Please design the cover for the track tensioner's grease opening. The opening is in the outer plate of each track frame: an upright flat plate with a horizontal slot 80 mm long and 44 mm high, round at both ends. Take the slot's centre as datum. Two M6 tapped holes lie on its long axis, 52 mm to either side. The flat plate goes on for 50 mm above the centre and 65 mm below.

The cover keeps large stones and lumps of clay off the tensioner. Before they take the cover off, fitters want to see whether the grease nipple behind is buried; it is 14 mm thick and its axis lies 10 mm below the centre. It carries no load except knocks from rubble, and lives in mud and water. The moving track's edge is 23 mm outside the plate, so keep everything, screw heads included, within 15 mm. We need 120 a year.

This is a flat lid held by two screws, so it is laser-cut from 3 mm S235 sheet and zinc-plated against the mud. There is nothing to bend.

The outline is a slot like the opening, 135 × 76 mm. It overlaps the opening by 16 mm above and below and by 27.5 mm at the ends, and stays on the flat part of the plate. Round ends leave no corner for rubble to catch.

The two screw holes are 6.6 mm, for M6 with room for the tapped holes' spacing, and keep 12 mm to the cover's ends. With low button heads the whole stands about 6 mm off the plate, well inside the 15 mm allowed. A 30 mm hole at the centre, cut in the same pass, shows the nipple from straight ahead but for its lowest 2 mm, which is enough to tell whether it is buried. The part is symmetrical, so it fits either track and either way round.

CAD program (build123d, mm):

```python
"""Grease cover."""

from build123d import *

SIDE = Plane.XZ
CLEAR = {3: 3.4, 4: 4.5, 5: 5.5, 6: 6.6, 8: 9, 10: 11, 12: 13.5, 16: 17.5, 20: 22}  # ISO 273 medium
GREASE_COVER = (135, 76)
GREASE_SCREWS = (-52, 52)
TOWER_T = 3


def holes(d, points):
    with Locations(*points):
        Circle(d / 2, mode=Mode.SUBTRACT)


with BuildPart() as part:
    with BuildSketch(SIDE):
        SlotOverall(*GREASE_COVER)
        holes(CLEAR[6], [(x, 0) for x in GREASE_SCREWS])
        holes(30, [(0, 0)])
    extrude(amount=TOWER_T / 2, both=True)

result = part.part
```
